At the top of a wall printer's mast, a toothed belt turns round an idler. We need the part that carries this idler and sets the belt's tension. Datum: the idler's axis, which is horizontal and parallel to the mast's front face. That face is 34 mm behind the axis and the mast's top is 5 mm above it. A 6 mm T-slot for M5 nuts runs up the middle of the face. The belt's middle plane lies 16 mm to one side of the slot's middle. The idler is 20 mm wide over its thrust flanges and turns on an M5 screw. The belt is set to 80 N and pulls down with up to about 105 N in each of two strands as it lifts the carriage, and to tension it the axis rises to this place from up to 4 mm lower. On the mast's end there's solid metal 14.6 to 17.7 mm behind the front face, on the slot's centreline. One per machine, 300 a year.

Tension is easiest to set by pushing the idler up from the mast's own end. So the block has three limbs: an arm to the idler, a neck that slides on the mast's face, and a lug over its top with an M5 thread for a jack screw. The screw stands 17.5 mm behind the face, with part of its tip on the solid web. With the belt tight, the lug stands 4 mm above the mast. A plain 3.5 mm radius in the corner between neck and lug would end only 0.5 mm above the mast's front edge, and the axis could start just 0.5 mm lower, not 4. So that corner is undercut: a groove 4 mm deep runs across the neck's face, from 1 to 9 mm above the axis, with 3.5 mm radii in its corners and its top flush with the lug's underside. The block can then slide down until the lug lies on the mast, the full 4 mm, and the lug keeps its 8 mm thickness at the root.

All of it is one 12 mm thick profile, milled from 6061 plate and centred on the slot. That puts its side 10 mm from the belt's middle, just where the 20 mm idler ends.

Idler and jack screw pull up to 210 N on a 51 mm lever. The neck takes this at its upper screw hole, where 6.5 mm of width is left: about 69 MPa, and some 13 more from the belt's 16 mm offset. It runs 75 mm below the axis, with screws at 32 and 62, which lock the block once the belt is tight.

The part in FreeCAD (millimetres):

```python
"""Idler block. Its origin is the idler's axis, on the belt side. A jack screw on the mast's end lifts it to tension the belt."""

import math
import FreeCAD as App
import Part
from FreeCAD import Vector

X, Y, Z = Vector(1, 0, 0), Vector(0, 1, 0), Vector(0, 0, 1)
CLEAR = {3: 3.4, 4: 4.5, 5: 5.5}
CELL = 25
BELT_PITCH = 5
BELT_BACK = 1
BELT_TOOTH = 1.2
BELT_CORD = 0.42
PULLEY_TEETH = 16
PULLEY_R = PULLEY_TEETH * BELT_PITCH / (2 * math.pi)
PULLEY_BACK = PULLEY_R - BELT_CORD + BELT_BACK  # the radius of the belt's back
IDLER_D = 30
CARRIAGE_Y = 30
CARRIAGE_T = 8
CARRIAGE_BACK = CARRIAGE_Y + CARRIAGE_T
COLUMN_BACK = CARRIAGE_BACK + CELL
RUNG_L = 255
MAST_BACK = COLUMN_BACK + RUNG_L
MAST_FRONT = MAST_BACK - 2 * CELL
MAST_TOP = 2530
BELT_Y = MAST_FRONT - 30
IDLER_Z = 2525
IDLER_BACK = IDLER_D / 2 + BELT_TOOTH + BELT_BACK
IDLER_Y = BELT_Y + PULLEY_BACK - IDLER_BACK  # the strand that is clamped to the carriage runs parallel to the mast
NECK = 12
IDLER_NECK_FOOT, IDLER_NECK_SCREWS, IDLER_ARM = -75, (-62, -32), 11
JACK_GAP, JACK_T, JACK_AT, JACK_LUG = 4, 8, 17.5, 24  # the jack screw stands on the web behind the mast's front core
UNDERCUT, UNDERCUT_H, UNDERCUT_R = 4, 8, 3.5  # a groove in the neck's face, so that the lug can come down onto the mast's end


def holes(points, up, d, depth):
    """Holes into the face that looks toward up."""
    return [Part.makeCylinder(d / 2, depth, Vector(*p), up * -1) for p in points]


def outline(corners):
    """A face in the YZ plane through corners (y, z) or (y, z, radius)."""
    points = [Vector(0, c[0], c[1]) for c in corners]
    turns = []
    for i, (corner, p) in enumerate(zip(corners, points)):
        if len(corner) == 2:
            turns.append((p, [], p))
            continue
        r = corner[2]
        back = (points[i - 1] - p).normalize()
        ahead = (points[(i + 1) % len(points)] - p).normalize()
        half = back.getAngle(ahead) / 2
        inward = (back + ahead).normalize()
        start, end = p + back * (r / math.tan(half)), p + ahead * (r / math.tan(half))
        middle = p + inward * (r / math.sin(half) - r)
        turns.append((start, [Part.Arc(start, middle, end).toShape()], end))
    edges = []
    for (_, arc, end), (start, _, _) in zip(turns, turns[1:] + turns[:1]):
        edges += arc + [Part.LineSegment(end, start).toShape()]
    return Part.Face(Part.Wire(edges))


face, low = MAST_FRONT - IDLER_Y, MAST_TOP - IDLER_Z + JACK_GAP
side = [(-IDLER_ARM, -IDLER_ARM, 8), (face - NECK, -IDLER_ARM, 6), (face - NECK, IDLER_NECK_FOOT), (face, IDLER_NECK_FOOT), (face, low - UNDERCUT_H), (face - UNDERCUT, low - UNDERCUT_H, UNDERCUT_R), (face - UNDERCUT, low, UNDERCUT_R), (face + JACK_LUG, low), (face + JACK_LUG, low + JACK_T), (-IDLER_ARM, low + JACK_T, 8)]
block = outline(side).extrude(X * NECK)
block = block.cut(
    holes([(0, 0, 0)], X * -1, 5, NECK)
    + holes([(NECK / 2, face, z) for z in IDLER_NECK_SCREWS], Y, CLEAR[5], NECK)
    + holes([(NECK / 2, face + JACK_AT, low + JACK_T)], Z, 5, JACK_T)
)

result = block
Part.show(result)
```
